Two travelling units of a gantry robot run on profile rails on top of a welded steel box beam, 3,340 mm long, 250 mm wide and only 5 mm in the wall. This part carries the front rail, whose axis lies 90 mm ahead of the beam's middle: the rail is 28 mm wide and 3,280 mm long, and is held by 41 M8 screws at 80 mm pitch, set out from mid-length, which reach 11 mm below its base. Each of four blocks presses down with up to 5 kN, the rail must lie level with a second one 180 mm behind it, and 60 robots are built a year with one such part each.

The beam's 5 mm wall would give an M8 screw only four turns of thread, and a rolled tube isn't flat enough for a rail. A bar welded on top solves both.

I use 30 × 15 mm flat bar in S235, which welds to the beam without trouble. Sawn to 3,280 mm it matches the rail, and it shows 1 mm on each side of the rail's base. Grinding takes 0.5 mm off the top, which brings it level with the other rail's seat and leaves 14.5 mm, so the screws' 11 mm of thread fits with 3.5 mm to spare.

The 41 M8 holes run right through at 80 mm pitch. Everything else stays plain: this rail is drawn parallel by the running blocks, so its seat needs no locating edge.

The part in build123d (millimetres):

```python
"""X rail seat."""

from collections import namedtuple
from build123d import *

UP = (0, 0, 1)
Guide = namedtuple("Guide", "rail_w rail_h waist pitch screw hole head sink height gap block_w block_l steel_l holes deep")


def grid(xs, ys):
    return [(x, y) for x in xs for y in ys]


def pair(half, middle=0):
    return (middle - half, middle + half)


def row(count, pitch, middle=0):
    return [middle + (k - (count - 1) / 2) * pitch for k in range(count)]


DOWEL = 5
GRIND = 0.5  # what grinding takes off a face
GUIDE_30 = Guide(28, 26, 20.5, 80, 8, 9, 14, 12, 45, 6, 60, 97.4, 70, 40, 10)  # profile rail size 30
X_RAIL_L = 3280
X_SEAT_W = 30
X_SEAT_T = 15 - GRIND
HANGING = (Align.CENTER, Align.CENTER, Align.MAX)


def spots(way, level, points):
    """Places on the face that looks along way at that level; points give the two other coordinates."""
    k = [abs(v) for v in way].index(1)
    return [Plane((*p[:k], level, *p[k:]), z_dir=way).location for p in points]


def block(xs, ys, zs, mode=Mode.ADD):
    with Locations((sum(xs) / 2, sum(ys) / 2, sum(zs) / 2)):
        Box(*(abs(b - a) for a, b in (xs, ys, zs)), mode=mode)


def holes(way, level, points, d, depth):
    with Locations(*spots(way, level, points)):
        Cylinder(d / 2, depth, align=HANGING, mode=Mode.SUBTRACT)


def rail_holes(guide, length):
    return grid(row(int((length - 20) // guide.pitch) + 1, guide.pitch), [0])


def rail_pins(guide, places):
    return grid(places, [(guide.rail_w + DOWEL) / 2])


guide = GUIDE_30
length = X_RAIL_L
w = X_SEAT_W
t = X_SEAT_T
master_w = 0
pins = ()

with BuildPart() as seat:
    block(pair(length / 2), (-w / 2, max(w, master_w) - w / 2), (0, t))
    holes(UP, t, rail_holes(guide, length), guide.screw, t)
    if pins:
        holes(UP, t, rail_pins(guide, pins), DOWEL, t)

result = seat.part
```
